- Five are needed a year, one for each machine.
- The piece holds a slotted light switch on a fixed baseplate, beneath a turning table. The switch must be exchangeable from below with the table in place.
- Datum: the baseplate's top, at a point 105 mm from the table's axis; x is radial.
- Switch: foot 25 x 6.5 x 3 mm, long side radial, held by M3 x 6 screws from above at x = ±9.5. Its fork stands 10.5 mm above the foot's underside.
- Baseplate: two M3 screws come up through it at y = ±7.5 and project 3 mm.
- A flag's tip passes 9 mm above the baseplate and must enter the fork by at least 4 mm.
- Room: a gear's underside is 15 mm above the baseplate from radius 115 outward; a round seat ends at radius 92. The gear's eight M4 screw heads, at radius 122, turn with the table and reach down to 11 mm above the baseplate.
- Five leads lie on the baseplate outside the switch, at radii 120 to 134 and up to 3.6 mm high. From 70 degrees farther round, counter-clockwise from above, the way out under the gear is free of them.
- Load: the switch's few grams, shaken at 1 g.

The switch's own screws come from above, where the table covers them. A small plate between switch and baseplate solves that: the switch is screwed to it from above, and two screws from below hold the pair. With those out, it slides away under the gear, but not straight outward: on top of the leads the fork would stand 17.6 mm high, and the gear leaves 15. The plate first goes 70 degrees round the seat, inside the leads, and then out. The table is turned so that the fork passes between two of the gear's screw heads, which it would otherwise strike by 3 mm, and clear of the flag.

Thickness sets the switch's height. At 3.5 mm the fork's top is 14 mm above the baseplate, 1 mm under the gear, and the flag enters it by 5 mm.

All four M3 threads go right through. The screws use 3 mm of them, so none comes out on the far side. C45 gives sound threads in so thin a plate. It is milled from flat bar to 25 x 22 mm, which leaves 0.5 mm to the round seat.

The part in CadQuery (millimetres):

```python
"""Switch carrier."""

import cadquery as cq

ZERO_HOLES = [(-9.5, 0), (9.5, 0)]
CARRIER = (25, 22, 3.5)
CARRIER_HOLES = [(0, -7.5), (0, 7.5)]

carrier = (
    cq.Workplane("XY")
    .box(*CARRIER, centered=(True, True, False))
    .edges("|Z")
    .fillet(3)
)

# A thread at its major diameter
carrier = carrier.cut(
    cq.Workplane("XY")
    .pushPoints(ZERO_HOLES + CARRIER_HOLES)
    .circle(3 / 2)
    .extrude(CARRIER[2])
)

result = carrier
```
